End plate of the cross beam that carries the hoes on a field robot.

- Datum: the beam's centre; x rearward, z up, mm.
- Beam: 6063 aluminium tube, 100 square, wall 4, ending square on this part.
- Side frame: a 4 mm stainless plate with six M8 holes at x -87 and 87, z -60, -18 and 24.
- A lid's skirt hangs down the same plate. Its lower edge is at z 70 over the beam's middle and falls 7 degrees toward the rear.
- Hoeing drag of 800 N acts 980 below the beam. Each end takes half of the twist, about 390 Nm, and up to about 1.6 kN downward, from weight and the lift's pull.
- The beam must unbolt from the side frames.
- Outdoors. 10 a year.

Twist is the main load, so the bolts stand well outside the beam. The farthest bolt is 97 mm from the middle of the given pattern and takes about 390,000 x 97 / 52,500 = 720 N from the twist. With its sixth of the 1.6 kN downward, 270 N, and of this end's 400 N of drag, 70 N, it takes about 1 kN at most, little for an M8.

The plate is 210 x 135 mm and sits 13 mm low on the beam. Above, the lid's skirt leaves no room, so only 4.5 mm stands over the tube, enough for a weld bead. Below, 30 mm stands clear of the tube for the lowest bolts.

It is 8 mm thick, twice the tube's wall, because the bolts sit 37 mm beside the tube and the plate between has to stay flat on the side frame. 6061 welds to the 6063 beam and needs no paint. Outline and six 9 mm holes are laser cut.

The model, in build123d:

```python
"""Beam flange, drawn flat: x rearward, y up, from the plate's own middle, 13 mm below the beam's centre.

BEAM_X and the heights are places on the robot, where the beam's centre is at x 760 and height 955.
"""

from build123d import *

HOLE = {3: 3.4, 4: 4.5, 5: 5.5, 6: 6.6, 8: 9, 10: 11, 12: 13.5, 14: 15.5}  # clearance holes
BEAM_X = 760
BEAM_FLANGE, BEAM_FLANGE_Z, BEAM_FLANGE_T = (210, 135), 942, 8
BEAM_BOLT_X, BEAM_BOLT_ZS = 87, (895, 937, 979)


def grid(xs, ys):
    return [(x, y) for x in xs for y in ys]


def both(value, middle=0):
    return middle - value, middle + value


BEAM_BOLTS = grid(both(BEAM_BOLT_X, BEAM_X), BEAM_BOLT_ZS)

with BuildPart() as flange:
    with BuildSketch():
        RectangleRounded(*BEAM_FLANGE, 14)
        with Locations(*[(x - BEAM_X, z - BEAM_FLANGE_Z) for x, z in BEAM_BOLTS]):
            Circle(HOLE[8] / 2, mode=Mode.SUBTRACT)
    extrude(amount=BEAM_FLANGE_T)

result = flange.part
```
